- Axle of a belt tensioner on a mower's deck; the pulley is bought and turns on its own sleeve.
- Datum: the top of the sliding plate that carries the post. The plate is 5 mm thick and slides flat on the deck, so nothing may stand out below it.
- The belt's middle must run 15 mm above the datum.
- Sleeve: 24 mm long, 10.2 mm bore, 26 mm across its ends. It is clamped and does not turn.
- A steel roof lies 74 mm above the datum.
- Load: 700 N sideways from the belt, with engine vibration.
- 300 a year.

Half the sleeve is 12 mm, and the belt runs at 15 mm, so the pulley needs a seat 3 mm above the plate. That is the post's collar, 24 mm across.

Above it a 10 mm shank fills the sleeve's bore and goes on for 13 mm. Its top 15 mm are cut with full M10 thread, which thus begins 2 mm inside the sleeve, so the nut meets the sleeve before the thread runs out. A lock nut then clamps the sleeve and does not shake loose. The post ends at 40 mm, well below the roof.

Underneath, a 16 mm spigot enters the plate by only 4 of its 5 mm. The last millimetre is for a plug weld that can be dressed flush, so the plate still slides.

The belt bends the shank with 700 N × 12 mm = 8.4 N·m on 98 mm³, or 86 MPa. S355 carries that and welds readily. All the steps share one axis, so it is turned from bar.

The model, in build123d:

```python
"""Low jockey post."""

from build123d import *

SHEET = 5
DECK_TOP = 185
BELT_Z = (224, 205)
RIM_W = 24
POST_SPIGOT, POST_THREAD = (16, 4), 13


def outline(*corners, mode=Mode.ADD):
    """Adds a polygon to the open sketch; a third number rounds that corner."""
    face = Face(Wire.make_polygon([c[:2] for c in corners]))
    for u, v, *radius in corners:
        if radius and radius[0]:
            face = face.fillet_2d(radius[0], [face.vertices().sort_by_distance((u, v, 0))[0]])
    add(face, mode=mode)


def half_section(*corners):
    """The (radius, height) outline of a round piece, to revolve about Z."""
    with BuildSketch(Plane.XZ) as section:
        outline(*corners)
    return section.sketch


JOCKEY_POSTS = [z - RIM_W / 2 - DECK_TOP - SHEET for z in BELT_Z]
high = JOCKEY_POSTS[1]

(spigot, deep), end = POST_SPIGOT, high + RIM_W + POST_THREAD
with BuildPart() as post:
    revolve(half_section((0, -deep), (spigot / 2, -deep), (spigot / 2, 0), (12, 0), (12, high), (5, high), (5, end - 1), (4, end), (0, end)))

result = post.part
```
